Behind a robot's elbow a servomotor must stand 80 mm clear of its mounting plate, to leave room for a 46 mm coupling that turns between them. The part between motor and plate is yours. The motor has a 110 mm pilot, 3.5 high, and four M8 screw holes on a 130 mm circle; the plate has a 110 mm recess, 4 deep, and M8 threads on the same circle. Motor and shaft must share one axis. The motor weighs 10.5 kg and gives 28 N m at peak. Other motors leave a free radius of 89 mm. The arm carries this weight about, so every kilogram counts. Make 300 a year.

What is asked is alignment and length, with little load: 28 N m on a 65 mm radius is 430 N, shared by four clamped screws. So I choose a plain turned ring in aluminium 6061. It weighs about 2 kg; steel would weigh nearly 6.

One end has a 110 mm bore, 5 deep, for the motor's pilot. The other has a pilot of its own, 109.95 mm and 3.5 high, for the plate. Both are turned about one axis, so the motor stays in line with the shaft.

The outside is 146 mm, which leaves 3.5 mm of metal outside the screw holes and stays well inside the free radius. The bore is 96 mm, wide enough for the coupling to pass. Four 9 mm holes run the full 80 mm, so long screws clamp motor, ring and plate together.

The model, in build123d:

```python
"""Motor spacer."""

import math
from collections import namedtuple
from build123d import *

HERE = Location()
PLAY = 0.05  # on the diameter of a spigot
LEAD = 0.5  # lead-in chamfer
RAMP, TURNED_RAMP, MILLED_RAMP = 3, 20, 30  # length and angles of the lead-in over which an O-ring or a lip slides
CLEARANCE = {3: 3.4, 4: 4.5, 5: 5.5, 6: 6.6, 8: 9, 10: 11, 12: 13.5, 16: 17.5}
DRILL_POINT = 0.3  # height of a 118 degree point, in diameters
Hole = namedtuple("Hole", "spot d depth thread pitch through reamed", defaults=(0, 0, False, False))
Seat = namedtuple("Seat", "spot d depth above cored fit island ramp", defaults=(0, 0, False, 0, False))  # a round milled recess, bore or face
Flat = namedtuple("Flat", "spot length width above")  # a milled rectangle of face
FLAT_CORNER = 10
Keyway = namedtuple("Keyway", "spot length width depth")
Track = namedtuple("Track", "spot radius width depth half")  # a milled arc, half degrees each side of x, between two seats


def lift(place, z):
    return place * Pos(0, 0, z)


def flipped(place):
    return place * Rot(180, 0, 0)


def way_of(place):
    return Plane(place).z_dir


def polar(r, angle):
    return r * math.cos(math.radians(angle)), r * math.sin(math.radians(angle))


def evenly(count, first=0):
    return tuple(first + 360 * k / count for k in range(count))


def circle(place, d, angles):
    return [place * Pos(*polar(d / 2, a)) for a in angles]


def drilled(spots, d, depth):
    return [Hole(s, d, depth, through=True) for s in spots]


def clearing(spots, d, depth):
    return drilled(spots, CLEARANCE[d], depth)


def core_size(hole):
    return math.ceil((hole.d - hole.pitch) * 10 - 1e-6) / 10


def outline(points, plane=Plane.XY):
    """A closed outline through (x, y) or (x, y, corner radius)."""
    with BuildSketch(plane) as sketch:
        Polygon(*[p[:2] for p in points], align=None)
        for radius in {p[2] for p in points if len(p) > 2}:
            corners = [Vector(p[:2]) for p in points if p[2:] == (radius,)]
            fillet([v for v in sketch.vertices() if any((Vector(v) - c).length < 1e-4 for c in corners)], radius)
    return sketch.sketch


def oblong(x0, x1, y0, y1, radius):
    return [(x0, y0, radius), (x1, y0, radius), (x1, y1, radius), (x0, y1, radius)]


def turn(profile, on=HERE, mode=Mode.ADD, arc=360):
    """Revolves a half section, given in (radius, z), about the z axis of on."""
    revolve(outline(profile, Plane(on * Rot(90, 0, 0))), Axis(on.position, way_of(on)), arc, mode=mode)


def sector(r0, r1, z0, z1, half, on=HERE, mode=Mode.ADD):
    """Part of a ring, half degrees each side of x."""
    turn([(r0, z0), (r1, z0), (r1, z1), (r0, z1)], on * Rot(0, 0, -half), mode, 2 * half)


def frustum(d0, z0, d1, z1):
    return [(0, z0), (d0 / 2, z0), (d1 / 2, z1), (0, z1)]


def slab(points, plane, thickness, mode=Mode.ADD):
    extrude(outline(points, plane), thickness, dir=plane.z_dir, mode=mode)


def revolved(profile):
    return Solid.revolve(Face(Wire.make_polygon([(r, 0, z) for r, z in profile])), 360, Axis.Z)


def drill(holes):
    """Drilled, tapped and reamed holes; threads are plain, at the major diameter."""
    tools = []
    for h in holes:
        r = core_size(h) / 2 if h.thread else h.d / 2
        if h.through:
            profile = frustum(h.d, 0.5, h.d, -h.depth - 0.5)
        else:
            mouth = [(h.d / 2, -h.thread), (r, -h.thread)] if h.thread else []
            profile = [(0, 0.5), (h.d / 2, 0.5), *mouth, (r, -h.depth), (0, -h.depth - 2 * r * DRILL_POINT)]
        tools.append(h.spot * revolved(profile))
    add(tools, mode=Mode.SUBTRACT)


def machine(cuts):
    """Milled seats, faces and keyways, then the holes."""
    for c in cuts:
        if isinstance(c, Flat):
            slab(oblong(-c.length / 2, c.length / 2, -c.width / 2, c.width / 2, FLAT_CORNER), Plane(c.spot), c.above + 1, Mode.SUBTRACT)
        elif isinstance(c, Keyway):
            extrude(slot(c.length, c.width, Plane(lift(c.spot, -c.depth))), c.depth + 1, mode=Mode.SUBTRACT)
        elif isinstance(c, Track):
            sector(c.radius - c.width / 2, c.radius + c.width / 2, -c.depth, 1, c.half, c.spot, Mode.SUBTRACT)
    batch = []
    for c, following in zip(cuts, [*cuts[1:], None]):
        if isinstance(c, Seat):
            r, inner, top = c.d / 2, c.island / 2, c.above + 0.5
            rim = [(r, -LEAD), (r + LEAD + 0.2, 0.2), (r, 0.2), (r, top)] if c.fit and c.above else [(r, -LEAD), (r + LEAD + top, top)] if c.fit else [(r, top)]
            if c.ramp:
                rim = [(r, -RAMP), (r + (RAMP + top) * math.tan(math.radians(MILLED_RAMP)), top)]
            batch.append(c.spot * revolved([(inner, -c.depth), (r, -c.depth), *rim, (inner, top)]))
            if not (isinstance(following, Seat) and following[1:] == c[1:]):
                add(batch, mode=Mode.SUBTRACT)
                batch = []
    holes = [c for c in cuts if isinstance(c, Hole)]
    if holes:
        drill(holes)


def slot(length, width, plane):
    with BuildSketch(plane) as sketch:
        SlotOverall(length, width)
    return sketch.sketch


Turned = namedtuple("Turned", "outside bores", defaults=((),))


def stepped(steps, inside=False):
    """The line that the tool follows along the steps, in (radius, z)."""
    way, points = -1 if inside else 1, []
    for k, (d, z0, z1, *ramps) in enumerate(steps):
        before = steps[k - 1][0] if k and steps[k - 1][2] == z0 else None
        after = steps[k + 1][0] if k + 1 < len(steps) and steps[k + 1][1] == z1 else None
        if not d:
            points += [(0, z0), (0, z1)]
            continue
        opens = [n is None or ramp or way * (d - n) > 4 * LEAD for n, ramp in zip((before, after), ramps or (0, 0))]
        (in0, along0), (in1, along1) = [(length * math.tan(math.radians(TURNED_RAMP)), length) if length else (LEAD, LEAD) for length in ramps or (0, 0)]
        points += [(d / 2 - way * in0, z0), (d / 2, z0 + along0)] if opens[0] else [(d / 2, z0)]
        points += [(d / 2, z1 - along1), (d / 2 - way * in1, z1)] if opens[1] else [(d / 2, z1)]
    return points


def turned_profile(piece):
    bores = piece.bores or [(0, piece.outside[0][1], piece.outside[-1][2])]
    return stepped(piece.outside) + stepped(bores, True)[::-1]


Motor = namedtuple("Motor", "square corners flange length spigot circle screw shaft shaft_length key key_out rotor stack plugs plug_rise")  # plugs for power and resolver: offset, diameter
WRIST_MOTOR = Motor(126, 160, 14, 205, 110, 130, 8, 24, 40, 8, 3, 68, 85, ((-20, 28), (20, 22)), 20)
MOTOR_SPIGOT = 3.5
SPACER = 80
SPACER_D = 146
MOTOR_SPACER = Turned([(SPACER_D, 0, SPACER), (WRIST_MOTOR.spigot - PLAY, SPACER, SPACER + MOTOR_SPIGOT)], [(WRIST_MOTOR.spigot, 0, 5), (96, 5, SPACER + MOTOR_SPIGOT)])
SPACER_CUTS = clearing(circle(flipped(HERE), WRIST_MOTOR.circle, evenly(4, 45)), 8, SPACER)
blank = MOTOR_SPACER
cuts = SPACER_CUTS
grooves = ()
bore_grooves = ()

with BuildPart() as piece:
    turn(turned_profile(blank))
    for d, middle, width in grooves:
        sector(d / 2, d / 2 + 6, middle - width / 2, middle + width / 2, 180, mode=Mode.SUBTRACT)
    for d, middle, width in bore_grooves:
        turn(frustum(d, middle - width / 2, d, middle + width / 2), mode=Mode.SUBTRACT)
    machine(cuts)

result = piece.part
```
